Design the arm that tows the moving end of a cable chain along a gantry runway. One goes on each machine, so 10 a year.

The datum is the chain's axis, which runs level along the travel direction. The arm is joined to the carriage's steel column, whose flat rear face lies 181.9 mm to one side of that axis. The wall there is 12.7 mm thick.

The chain's bought end bracket is 90 mm wide and 54 mm high and sits flat against the arm. It is held by two M5 x 16 screws, 75 mm apart on a level line through the axis; the bracket takes up 6.5 mm of their length. The chain's cables and hoses, a bundle up to 48 mm across, go on straight through the arm.

Allow 150 N from the chain in any direction. Travel is 1 m/s, indoors.

A flat plate standing square to the chain does the whole job. I cut it by laser from 9.53 mm S235 and weld its straight end to the column, so there is no bend and no bracket to bolt.

The plate is 90 mm high, as wide as the chain's bracket is long, and ends in a half circle round the axis. A 60 mm hole lets the 48 mm bundle through with 6 mm to spare all round. The two M5 holes are tapped right through, and 9.5 mm of each screw fills the plate's thickness.

The worst pull is along the chain, as it bends the plate flatwise: 150 N x 182 mm = 27 N·m at the weld. Over a section modulus of 90 x 9.53² ÷ 6 = 1,362 mm³ that is 20 N/mm², and the end moves about 0.2 mm.

The model, in OpenSCAD:

```openscad
// Chain arm. Takes the moving end of the travel chain on its face at z = 9.53.
//
// The chain's axis is the z axis, y points up, and the column's face lies at x = -181.9.

$fn = 96;
eps = 0.01;

function polar(radius, angle) = [radius * cos(angle), radius * sin(angle)];

function ring(diameter, count, start = 0) =
    [for (k = [0 : count - 1]) polar(diameter / 2, start + 360 * k / count)];

T10 = 9.53;
RACK = 29;
LUG_BACK = 75;
LIFT_LUG = [25.4, 88.9];  // w, h
LIFT_RACK_X = -41;
LIFT_PINION = [LIFT_RACK_X + RACK / 2, 208, 3680];
COLUMN_BACK = LIFT_PINION[1] + LUG_BACK - LIFT_LUG[1];
CHAIN_HOLE = 60;
TRAY_Y = 376;
CHAIN_END = [90, 54, 6.5];
CHAIN_SCREWS = ring(75, 2);

// Holes along z, right through the plate.
module pierce(spots, d) {
    for (p = spots)
        translate([p[0], p[1], -eps])
            cylinder(d = d, h = T10 + 2 * eps);
}

difference() {
    linear_extrude(height = T10)
        union() {
            circle(d = CHAIN_END[0]);
            translate([-(TRAY_Y - COLUMN_BACK), -CHAIN_END[0] / 2])
                square([TRAY_Y - COLUMN_BACK, CHAIN_END[0]]);
        }
    pierce([[0, 0]], CHAIN_HOLE);
    pierce(CHAIN_SCREWS, 5);
}
```
